This block fixes a ball screw lengthwise at the rear of a slider. Depths run rearward from the base's end face, heights from its mounting face; screw axis 23 high.

- Bearing pair 8 x 19, 12 long or up to 0.5 less, front face at -0.3. Only outer rings may touch. A flat retainer clamps them: M2.5, 8.7 either side of and above and below the axis.
- Base: M3 at ±16.5, 4 and 14.5 high; dowels 3 mm at ±18, 9 high. The reference bands along its sides, 42.6 over both, must stay free.
- Opening into the body, to each side of the axis: 12 from 4.3 to 20 high, 13 up to 28.2, 10 from 30.3 to 35.3, 8.4 from 36.8 to 39. The screw in it is 10 thick.
- Motor plate at 11: M3 at ±17.5, 22 and 34 high; same dowels.
- Bumper 17 long, shank 18.3, root bead 19.2 x 1.3, struck at -28.
- Side covers: M2.5, 13 out, 24.5 high, at -5.5. Strip clamp: M4 at ±5.2, 39 high, at -4.2.
- A driver must reach nut screws 12.5 above and below the axis.
- 177 N along the screw; 24 N belt pull downward.
- Up to 50 high; clear of the machine below.
- 6,000 a year.

The pair must not shift under 177 N, so its outer rings are clamped between a shoulder and the retainer. The seat is 11.3 mm deep. A 12 mm pair stands 0.7 mm proud, and one that is 0.5 narrow still stands 0.2 proud, so the retainer always presses on the rings. Behind the seat a 16 mm bore clears the inner ring.

I cast the block in A356 in a gravity die, with cored bores and pockets, and mill the joint faces, boss, seats and underside. The boss and its nose reach 14 mm into the body and take the bumper in a snap groove.

Dowel holes go right through at 3.05 mm, so the same pair of holes locates the block on the base and the motor plate on the block. Two 3.4 mm holes let a driver through to the nut. The underside lies 0.2 mm above the mounting face.

CAD program (build123d, mm):

```python
"""Bearing block. Its origin lies on the face that meets the base."""

import math
from build123d import *

STROKE = 200
OVERTRAVEL = 3  # from each end of the stroke to its bumper
STROKE_START = 72  # the slider's middle at the front end of the stroke
SCREW_H = 23
DRAFT = 1  # degrees, on cast and moulded walls
CORE_DRAFT = 2  # degrees, on cores
CAST_STOCK = 1  # on the machined faces of castings
LEAD_IN = 0.3  # chamfer at the mouth of holes and seats
PITCH = {2: 0.4, 2.5: 0.45, 3: 0.5, 4: 0.7}
TAP_DRILL = {2: 1.6, 2.5: 2.05, 3: 2.5, 4: 3.3}
CLEAR = {2: 2.2, 2.5: 2.8, 3: 3.4, 4: 4.5}
SINK_D = 6
DRILL_POINT = 140
BASE_L = 340
DATUM_W = 42.6
END_SCREWS = [(side * 16.5, h) for side in (-1, 1) for h in (4, 14.5)]
DOWELS = [(-18, 9), (18, 9)]
DOWEL_SLIP = 3.05
TOP_H = 39
SIDE_IN_X = 13
SIDE_SCREW_Y, SIDE_SCREW_H = 5.5, 24.5
CLAMP_SCREW_X, CLAMP_SCREW_Y = 5.2, 4.2
CLAMP_THREAD, SIDE_THREAD, SIDE_DRILLED = 6, 5, 9
END_W, END_FOOT = DATUM_W - 1, 0.2  # the cast flanks stay inside the reference bands, the milled undersides above the mounting face
CAP_SKIN = 3
BOSS_L = 9  # the boss between the side covers
BOSS_HALF = [(7.6, 11, 3), (SIDE_IN_X, 22.7, 0.5), (SIDE_IN_X, 27.8, 0.5), (8.2, 31, 3), (8.2, TOP_H, 0.5)]
NOSE_D, CORE_D = 23, 12  # the round nose on the boss and its cored hole
BUMPER_L = 17
BUMPER_SEAT_D, BUMPER_SEAT, BUMPER_LEAD_IN = 18.4, 3, 0.5
BUMPER_GROOVE_D, BUMPER_GROOVE = 19.5, 1.5  # for the bead, behind the seat's lip
CORNER = 1
BLOCK_T, BLOCK_H = 11, 44.5
BLOCK_SINK_DEPTH = 4.5
FIXED_BEARING = (8, 19, 6)  # 719/8 angular contact, a preloaded pair back to back
PAIR_UNDER = 0.5  # a matched pair may be so much narrower (ISO 492)
NIP = PAIR_UNDER + 0.2  # even then its outer rings stand proud of their seat, and the retainer clamps them; its screws take 0.3 N m
FIXED_SEAT = 2 * FIXED_BEARING[2] - NIP
SHOULDER_D, SHOULDER_RELIEF = 16, 0.7  # clears the inner ring
PLATE_SCREWS = [(side * 17.5, 34) for side in (-1, 1)]
PLATE_SCREWS_BLIND = [(side * 17.5, 22) for side in (-1, 1)]
PLATE_THREAD = 7
RETAINER_SCREWS = [(x * 8.7, z * 8.7) for x in (-1, 1) for z in (-1, 1)]
RETAINER_THREAD = 6.5
ACCESS_D = 3.4  # a driver reaches the nut's screws through the block
BLOCK_POCKETS = [(0, 6.7, 21, 7.5), (0, 38.5, 25, 6)]  # cored
POCKET_R = 2
SLIDER_L = 66
NUT_FLANGE_T = 4
NUT_SCREWS = [(0, SCREW_H - 12.5), (0, SCREW_H + 12.5)]
REAR_STOP_Y = STROKE_START + STROKE + OVERTRAVEL + SLIDER_L / 2 + NUT_FLANGE_T
BLOCK_NOSE_L = BASE_L - REAR_STOP_Y - BUMPER_L + BUMPER_SEAT


def facing_front(y):
    return Plane((0, y, 0), x_dir=(1, 0, 0), z_dir=(0, -1, 0))


def facing_rear(y):
    return Plane((0, y, 0), x_dir=(-1, 0, 0), z_dir=(0, 1, 0))


def facing_side(x):
    """The plane at x that looks outward; its second axis is the height."""
    side = math.copysign(1, x)
    return Plane((x, 0, 0), x_dir=(0, side, 0), z_dir=(side, 0, 0))


def both_sides(half):
    """A whole outline from its right half."""
    return [*half, *[(-u, *rest) for u, *rest in reversed(half)]]


def outline(corners, plane=Plane.XY):
    with BuildSketch(plane) as sketch:
        Polygon(*[corner[:2] for corner in corners], align=None)
        for u, v, radius in (corner for corner in corners if len(corner) == 3):
            fillet(sketch.vertices().sort_by_distance((u, v, 0))[0], radius)
    return sketch.sketch


def turned(profile, axis=Axis.Z):
    """A solid of revolution from (radius, place along the axis)."""
    with BuildPart() as solid:
        revolve(outline(profile, Plane.XZ if axis == Axis.Z else Plane.XY), axis)
    return solid.part


def point_length(d):
    return d / 2 / math.tan(math.radians(DRILL_POINT / 2))


def drill_depth(size, thread):
    """A blind tapped hole is drilled three pitches deeper than its thread."""
    return thread + 3 * PITCH[size]


def tapped(size, thread, depth=None):
    """A tapped hole, from z = 0 down."""
    core, depth = TAP_DRILL[size], depth or drill_depth(size, thread)
    return turned([(0, 0), (size / 2, 0), (size / 2, -thread), (core / 2, -thread), (core / 2, -depth), (0, -depth - point_length(core))])


def seat(d, depth, lead_in=LEAD_IN):
    """A flat-bottomed bore with its lead-in, from z = 0 down."""
    return turned([(0, 0), (d / 2 + lead_in, 0), (d / 2, -lead_in), (d / 2, -depth), (0, -depth)])


def cored(d, depth, draft=CORE_DRAFT):
    """A cored hole, from z = 0 down."""
    return turned([(0, 0), (d / 2, 0), (d / 2 - depth * math.tan(math.radians(draft)), -depth), (0, -depth)])


def end_boss(length, stock):
    """The boss between the side covers and its nose for the bumper, on the joint face; z runs into the body"""
    with BuildPart() as boss:
        with BuildSketch():
            add(outline(both_sides(BOSS_HALF)))
            if stock:
                offset(amount=stock)
        extrude(amount=BOSS_L, taper=DRAFT if stock else 0)
        with Locations((0, SCREW_H, BOSS_L)):
            add(turned([(0, 0), (NOSE_D / 2, 0), (NOSE_D / 2 - (length - BOSS_L) * math.tan(math.radians(DRAFT)), length - BOSS_L, 0.5), (0, length - BOSS_L)]))
    return boss.part


def pockets(cores, plane):
    with BuildSketch(plane) as sketch:
        for x, h, width, height in cores:
            with Locations((x, h)):
                RectangleRounded(width, height, POCKET_R)
    return sketch.sketch


def bumper_seat():
    """From z = 0 down"""
    with BuildPart() as room:
        add(seat(BUMPER_SEAT_D, BUMPER_SEAT, BUMPER_LEAD_IN))
        with Locations((0, 0, -BUMPER_SEAT)):
            Cylinder(BUMPER_GROOVE_D / 2, BUMPER_GROOVE, align=(Align.CENTER, Align.CENTER, Align.MIN))
    return room.part


def boss_holes(way):
    """The threads for the strip clamp and the side covers in a boss that points along way."""
    with BuildPart() as holes:
        with Locations(*[(side * CLAMP_SCREW_X, way * CLAMP_SCREW_Y, TOP_H) for side in (-1, 1)]):
            add(tapped(4, CLAMP_THREAD))
        for side in (-1, 1):
            with Locations(facing_side(side * SIDE_IN_X)), Locations((side * way * SIDE_SCREW_Y, SIDE_SCREW_H)):
                add(tapped(2.5, SIDE_THREAD, SIDE_DRILLED))
    return holes.part


BLOCK_OUTLINE = both_sides([(END_W / 2, END_FOOT - CAST_STOCK), (END_W / 2, BLOCK_H - CORNER), (END_W / 2 - CORNER, BLOCK_H)])


def bearing_block_casting(stock=0):
    """stock is left on both joint faces, on the underside and round the boss."""
    with BuildPart() as casting:
        extrude(outline(BLOCK_OUTLINE, facing_rear(0)), BLOCK_T + stock, taper=DRAFT)
        if stock:
            extrude(outline(BLOCK_OUTLINE, facing_front(0)), stock)
        else:
            split(bisect_by=Plane.XY.offset(END_FOOT))
        with Locations(facing_front(0)):
            add(end_boss(BLOCK_NOSE_L, stock))
        extrude(pockets(BLOCK_POCKETS, facing_front(BLOCK_T + CAST_STOCK)), BLOCK_T + CAST_STOCK - CAP_SKIN, taper=CORE_DRAFT, mode=Mode.SUBTRACT)
        with Locations(facing_front(-BLOCK_NOSE_L)), Locations((0, SCREW_H)):
            add(cored(CORE_D + 0.5, BLOCK_NOSE_L + CAST_STOCK), mode=Mode.SUBTRACT)
        with Locations(facing_rear(BLOCK_T + CAST_STOCK)), Locations((0, SCREW_H)):
            add(cored(FIXED_BEARING[1] - 2 * CAST_STOCK, BLOCK_T + CAST_STOCK), mode=Mode.SUBTRACT)
    return casting.part


with BuildPart() as block:
    add(bearing_block_casting())
    with Locations(facing_front(-BLOCK_NOSE_L)), Locations((0, SCREW_H)):
        add(bumper_seat(), mode=Mode.SUBTRACT)
    with Locations(facing_rear(BLOCK_T)):
        with Locations((0, SCREW_H)):
            add(seat(FIXED_BEARING[1], FIXED_SEAT), mode=Mode.SUBTRACT)
            Hole(SHOULDER_D / 2, FIXED_SEAT + SHOULDER_RELIEF)
            with Locations(*RETAINER_SCREWS):
                add(tapped(2.5, RETAINER_THREAD), mode=Mode.SUBTRACT)
        with Locations(*END_SCREWS):
            CounterBoreHole(CLEAR[3] / 2, SINK_D / 2, BLOCK_SINK_DEPTH)
        with Locations(*DOWELS):
            Hole(DOWEL_SLIP / 2)
        with Locations(*NUT_SCREWS):
            Hole(ACCESS_D / 2)
        with Locations(*PLATE_SCREWS):
            add(tapped(3, PLATE_THREAD, BLOCK_T), mode=Mode.SUBTRACT)
        with Locations(*PLATE_SCREWS_BLIND):
            add(tapped(3, PLATE_THREAD), mode=Mode.SUBTRACT)
    with Locations(facing_front(0), facing_rear(BLOCK_T)), Locations(*DOWELS):
        add(seat(DOWEL_SLIP, 1), mode=Mode.SUBTRACT)
    add(boss_holes(-1), mode=Mode.SUBTRACT)

result = block.part
```
